- Carries a paint valve, a pressure regulator and a spray gun out to one side of a robot's wrist.
- Datum: x = 0 on the robot's tool axis.
- Root: an aluminium socket with a 40 mm bore, ending at x = 80. A hose outlet in its side spans x = 14 to 46 and must stay open.
- Units: valve 0.65 kg at x = 190, regulator 0.9 kg at x = 312, gun 0.8 kg at x = 395. Each has a saddle 48 mm long for a 40 mm round bar, with two M6 threads 28 mm apart; allow 10 kN for each screw.
- A push-on cap for 40 mm closes the far end.
- Hose tab: a 5 mm aluminium plate on the side away from the units. It touches the tube from x = 87 to 157, and is welded to it there.
- The wrist turns fast, so keep it light.
- One per robot, 300 a year.

The saddles and the socket ask for 40 mm round, and low mass asks for a tube. Weight hardly loads it: units and tube together make about 7 N m at the socket's mouth, little more than 1 MPa.

The screws decide the wall. They pass right through and pinch the tube. With 10 kN spread over half a saddle, 24 mm less the screw's hole, an 8 mm wall bends to roughly 270 MPa, which 6061-T6 only just bears. A 3 mm wall would see over 2,000 and collapse.

Beside the hose tab even 8 mm fails if the weld runs as far as the tab touches. It then ends 19 mm from the valve's first screw, at x = 176, and for about 30 mm around it 6061-T6 softens to a yield of some 110 MPa, against the 270 that the screw brings. So the tab is welded only from x = 87 to 135, which ends 31 mm short of the valve's saddle; these 48 mm of weld are ample for hoses, and the tab keeps its shape. The model below draws only the tube, without the tab or its weld.

The tube runs from x = 52 to 445. It starts 6 mm past the hose outlet and still sits 28 mm deep in the socket, where it is welded. Beyond the gun's saddle 26 mm remains for the cap.

Three pairs of 6.6 mm cross holes, drilled in a jig, set the units in line. Otherwise it is only sawn to length.

The model, in CadQuery:

```python
"""Boom."""

import cadquery as cq

CLEAR = {3: 3.4, 4: 4.5, 5: 5.5, 6: 6.6, 8: 9, 10: 11, 12: 13.5, 14: 15.5, 20: 22}
BOOM = 40
BOOM_WALL = 8
BOOM_ENDS = (52, 445)  # the hose tab is welded on from x = 87 to 135 only, to keep soft metal away from the valve's screws
BOOM_UNITS = {"valve": 190, "regulator": 312, "gun": 395}
BOOM_SCREWS = [(x + dx, 0) for x in BOOM_UNITS.values() for dx in (-14, 14)]

boom = (
    cq.Workplane("YZ", origin=(BOOM_ENDS[0], 0, 0))
    .circle(BOOM / 2)
    .circle(BOOM / 2 - BOOM_WALL)
    .extrude(BOOM_ENDS[1] - BOOM_ENDS[0])
)
screw_holes = cq.Workplane("XZ").pushPoints(BOOM_SCREWS).circle(CLEAR[6] / 2).extrude(BOOM, both=True)

result = boom.cut(screw_holes)
```
